Inside a dry, clear tube of 101.6 mm bore, a cross wall closes the front of an electronics tray and carries a tilting camera head of under 100 g. With the tube's axis as datum, the tray is an upright plate 3 mm thick on the centre line, with 6 mm wide tabs centred 43 mm above and below; four M3 rods end at 19 mm to each side and 41 mm up and down. The camera's bracket is held by two M3 screws at axis height, 4 and 13 mm to starboard, leads with their plugs pass to the head about 32 mm to starboard, and an M2.5 post for tying one of them stands 32 mm to starboard and 15 mm down. The tray slides in and out of the tube for service, and 1,000 vehicles are built a year.

Even at 3 g the camera head pulls with less than 3 N, and the place is dry, so plastic sheet will do. I cut the wall by laser from 3 mm ABS in one pass; it needs no finish and won't scratch the clear tube when the tray slides in.

The disc is 100.6 mm across, 0.5 mm clear of the bore all round, and so also steadies the tray in the tube. Two slots, 3.5 × 6.5 mm, take the tray's tabs with 0.5 mm of play. Screws through four 3.4 mm holes clamp the wall to the ends of the rods.

Of two 22 mm openings, one on either side, the starboard one lets the leads through with their plugs on, so the head can be built and tested apart; the port one is spare. The tie post's 2.9 mm hole sits just under the starboard opening, with 2.5 mm of sheet between them; the lead is caught where it comes through.

The model, in FreeCAD:

```python
"""Bulkhead. Z runs forward along the tube's axis from the wall's rear face, X to port, Y up."""

import FreeCAD as App
import Part
from FreeCAD import Vector
from math import cos, radians, sin

CLEAR = {2: 2.4, 2.5: 2.9, 3: 3.4, 4: 4.5, 5: 5.5}
PLATE_T = 3
DISC_D = 100.6
ROD = (19, 41)
TRAY_TAB = (43, 6)
TRAY_PLAY = 0.5
CABLE_WAY = 32
SERVO_X = 6
SERVO_FOOT_HOLES = (10, 19)
TIE_POST = (-CABLE_WAY, -15)  # for the camera's lead


def polar(radius, angle):
    return radius * cos(radians(angle)), radius * sin(radians(angle))


def circle_of(radius, count, start=0):
    return [polar(radius, start + 360 * k / count) for k in range(count)]


def corners_of(length, width):
    return [(x * length / 2, y * width / 2) for x in (-1, 1) for y in (-1, 1)]


def discs(spots, d):
    return [Part.makeCylinder(d / 2, PLATE_T, Vector(x, y, 0)) for x, y in spots]


RODS = corners_of(2 * ROD[0], 2 * ROD[1])


def tray_disc():
    disc = Part.makeCylinder(DISC_D / 2, PLATE_T)
    length, width = PLATE_T + TRAY_PLAY, TRAY_TAB[1] + TRAY_PLAY
    for y in (TRAY_TAB[0], -TRAY_TAB[0]):
        disc = disc.cut(Part.makeBox(length, width, PLATE_T, Vector(-length / 2, y - width / 2, 0)))
    return disc.cut(discs(RODS, CLEAR[3]))


bulkhead = tray_disc()
bulkhead = bulkhead.cut(discs(circle_of(CABLE_WAY, 2), 22))
bulkhead = bulkhead.cut(discs([TIE_POST], CLEAR[2.5]))
bulkhead = bulkhead.cut(discs([(SERVO_X - x, 0) for x in SERVO_FOOT_HOLES], CLEAR[3]))

result = bulkhead
Part.show(result)
```
